This is the front wall of the upper half of a propeller guard that is used only on deck, where the crew should still see the blades; ten are needed a year. With the origin on the propeller's axis, x to port and y up, it surrounds an 80 mm motor housing and carries on its aft face a half ring of 125 mm inner and 130 mm outer radius. On its front face it meets a clamp with M4 threads 58 mm from the axis at 0 and ±56° from the top, a hinge with M4 threads at (88, 10) and (116, 10) that pulls with 50 N, and an M4 latch keeper at (-98, 9) that pulls down with 60 N; the lower half begins just below the axis.

Visibility settles the material: clear cast acrylic, 5 mm thick. It also laser-cuts with clean edges and can be bonded to the ring, so the outline and all six holes come from one cut with no tooling.

The disc has the ring's outer radius of 130 mm, which gives the bond the full 5 mm width of the ring. Its inner edge, at 41 mm radius, stays 1 mm off the housing, so the clamp alone locates the guard and the brittle edge never bears on the housing. The pulls of latch and hinge, 60 + 50 = 110 N, still pass through the sheet to the clamp's three screws. The straight edge lies 2 mm above the axis to leave a gap to the lower half.

All holes are 4.5 mm for M4 screws. The keeper's hole has the least material towards the pull, 4.75 mm, and 60 N shears it at 60 / (2 × 4.75 × 5) = 1.3 MPa.

The model, in FreeCAD:

```python
"""Upper guard disc."""

import math
import FreeCAD as App
import Part
from FreeCAD import Vector

MOTOR_R = 40
GUARD_R = 130
GUARD_T = 5
GUARD_GAP = 2
CLAMP_HOLE_R = 58
CLAMP_HOLES = (0, 56, -56)
HINGE_SCREWS = ((88, 10), (116, 10))
LATCH_Y = -98
KEEPER_Z = 9
CLEARANCE = {3: 3.4, 4: 4.5, 5: 5.5}


def polar(r, angle):
    return r * math.cos(math.radians(angle)), r * math.sin(math.radians(angle))


CLAMP_HOLES_XY = [polar(CLAMP_HOLE_R, 90 + angle) for angle in CLAMP_HOLES]
holes = [(*p, CLEARANCE[4]) for p in (*HINGE_SCREWS, (LATCH_Y, KEEPER_Z))]

disc = Part.makeCylinder(GUARD_R, GUARD_T)
bore = Part.makeCylinder(MOTOR_R + 1, GUARD_T)
lower_half = Part.makeBox(
    2 * GUARD_R + 2,
    GUARD_R + 1 + GUARD_GAP,
    GUARD_T + 2,
    Vector(-GUARD_R - 1, -GUARD_R - 1, -1),
)
part = disc.cut(bore).cut(lower_half)

for x, y, d in [*[(*p, CLEARANCE[4]) for p in CLAMP_HOLES_XY], *holes]:
    part = part.cut(Part.makeCylinder(d / 2, GUARD_T, Vector(x, y, 0)))

result = part
Part.show(result)
```
